Please draw the holder for a small optical sensor that looks out through a window in a vehicle's sheet-steel side wall.

Take the window's centre on the wall's inner face as datum. The window is 15 wide and 29 high. Two 3.4 mm holes in the wall lie 21 mm to one side, 10 above and 10 below centre; screws come in from outside. At half of the windows the holes are on the left, at the other half on the right, and one pattern should serve both.

The sensor is 11 wide, 31 high and 20 deep, and weighs 20 g. Its lens must sit centred, just behind the wall. Two 3.2 mm holes run through it sideways, 25.4 apart in height and 4 mm from its back. Dry, indoors, light vibration. 360 a year.

With 20 g to hold, position matters more than strength. One right-angle bend does it: a foot on the wall and a leg along the sensor's side.

The leg's face is 5.5 mm from the window's centre, half the sensor's width, so the lens is centred. The leg's holes are 16.3 mm from the wall, which leaves 0.3 mm between the lens and the wall.

The part is symmetrical in height. Turned upside down, it fits the windows whose holes are on the other side.

It is laser cut from 1.9 mm DC01, bent once and zinc plated. All four holes are 4.2 mm for self-clinching M3 nuts, so nobody has to hold a loose nut inside the wall. Each hole centre is at least 5.3 mm from the nearest edge, which keeps the edge from bulging when the nuts are pressed in. The bracket is 36 mm high, enough to cover both screw rows.

CAD program (FreeCAD, mm):

```python
"""Window bracket. Origin on the wall's inner face behind a window, Y inward, the screws toward +X."""

import math
import FreeCAD as App
import Part
from FreeCAD import Vector

SHEET = 1.9
CLINCH = {3: 4.2, 4: 5.4, 5: 6.4, 6: 8.7}
WINDOW_SCREW_OFF, WINDOW_SCREW_PITCH = 21, 20
SENSOR_T = 11
SENSOR_H = 20
SENSOR_PITCH = 25.4
SENSOR_HOLE_Z = 4


def holes(shape, normal, spots, d, depth=12):
    """Round holes that reach so deep to each side of the plane."""
    tools = [Part.makeCylinder(d / 2, 2 * depth, spot - normal * depth, normal) for spot in spots]
    return shape.cut(tools)


def folded(x, top, end, z, t, r=None):
    """The section of a sheet folded once, from (x, top) by (x, 0) to (end, 0): the metal lies inside the fold, r is the inside radius."""
    r = r or t
    c = Vector(x + t + r, t + r, z)
    diagonal = Vector(-math.sqrt(0.5), -math.sqrt(0.5), 0)

    outer_start, outer_end = Vector(x, c.y, z), Vector(c.x, 0, z)
    inner_start, inner_end = Vector(c.x, t, z), Vector(x + t, c.y, z)
    foot_outer, foot_inner = Vector(end, 0, z), Vector(end, t, z)
    top_inner, top_outer = Vector(x + t, top, z), Vector(x, top, z)

    edges = [
        Part.LineSegment(top_outer, outer_start).toShape(),
        Part.Arc(outer_start, c + diagonal * (r + t), outer_end).toShape(),
        Part.LineSegment(outer_end, foot_outer).toShape(),
        Part.LineSegment(foot_outer, foot_inner).toShape(),
        Part.LineSegment(foot_inner, inner_start).toShape(),
        Part.Arc(inner_start, c + diagonal * r, inner_end).toShape(),
        Part.LineSegment(inner_end, top_inner).toShape(),
        Part.LineSegment(top_inner, top_outer).toShape(),
    ]
    return Part.Face(Part.Wire(edges))


WINDOW_SENSOR_BACK = SENSOR_H + 0.3

p = folded(SENSOR_T / 2, WINDOW_SENSOR_BACK + 2, WINDOW_SCREW_OFF + 6, -18, SHEET).extrude(Vector(0, 0, 36))
p = holes(p, Vector(0, 1, 0), [Vector(WINDOW_SCREW_OFF, 0, k * WINDOW_SCREW_PITCH / 2) for k in (-1, 1)], CLINCH[3])
p = holes(p, Vector(1, 0, 0), [Vector(0, WINDOW_SENSOR_BACK - SENSOR_HOLE_Z, k * SENSOR_PITCH / 2) for k in (-1, 1)], CLINCH[3])

result = p
Part.show(result)
```
